Unused adapter openings in a painted 1.2 mm steel panel need closing, six to a box and 24,000 a year. Each opening is 9.8 wide and 13.25 mm high before paint, which takes about 0.07 off every edge, with 2.4 mm screw holes 9 above and 9 below its centre that should be hidden too. Openings repeat every 34.6, and fingers work at the ports beside them. The closure goes in from the front by hand and comes out again when a port is added, with the panel's rear accessible; it must stay put from -25 to +70 °C indoors.

A snap-in cap in polypropylene suits this: it is cheap, and it stands repeated bending. The cap is 12 x 22.5, so it covers the opening and reaches about 1 mm past both screw holes. It is 2 thick, with sloping edges over a 0.6 rim, and little for a finger to catch on.

Two legs 7 long and 5 wide pass through the opening. From their ends, tongues fold back outward and stop 0.35 behind the bare sheet, which leaves play for the paint. They stand 0.45 past the opening's edge on each side. Going in, each bends by about 0.5 over a length of 4.6, a strain near 3%, which polypropylene accepts. Squeezing the tongues from behind frees the plug.

The legs' thick feet centre it in height, and two short ribs do so in width. Mould slides form the legs and tongues.

The part in CadQuery (millimetres):

```python
"""Blanking plug."""

import cadquery as cq

SHEET = 1.21
CUTOUT = (9.8, 13.25)
BLANK, BLANK_T, BLANK_RIM = (12, 22.5), 2, 0.6
BLANK_LEG_Y, BLANK_LEG_T, BLANK_LEG_W, BLANK_LEG_L = 4, 0.8, 5, 7

edge, barb = CUTOUT[1] / 2 - 0.2, CUTOUT[1] / 2 + 0.45

outline = cq.Sketch().rect(*BLANK).vertices().fillet(0.5)
face = cq.Sketch().rect(BLANK[0] - 1.6, BLANK[1] - 3).vertices().fillet(0.5)
plug = cq.Workplane("XY").placeSketch(outline).extrude(-BLANK_RIM)
plug = plug.union(
    cq.Workplane("XY", origin=(0, 0, -BLANK_RIM))
    .placeSketch(outline, face.moved(cq.Location(cq.Vector(0, 0, BLANK_RIM - BLANK_T))))
    .loft()
)

# Two ribs and the legs' feet centre it in the cut-out; from the legs, tongues spring out behind the panel
ribs = (
    cq.Workplane("XY")
    .rarray(CUTOUT[0] - 1.4, 1, 2, 1)
    .box(1, 2 * BLANK_LEG_Y - 1, 2, centered=(True, True, False))
)
leg, t, top, catch = BLANK_LEG_Y, BLANK_LEG_T, BLANK_LEG_L, SHEET + 0.35
tongue = (
    cq.Workplane("YZ")
    .polyline([(leg, 0), (edge, 0), (edge, 0.7), (leg + t, 0.7), (leg + t, top - t), (leg + t + 0.6, top - t),
               (barb - t, catch), (barb, catch), (leg + 2 * t + 0.5, top), (leg, top)])
    .close()
    .extrude(BLANK_LEG_W / 2, both=True)
)

result = plug.union(ribs).union(tongue).union(tongue.mirror("XZ"))
```
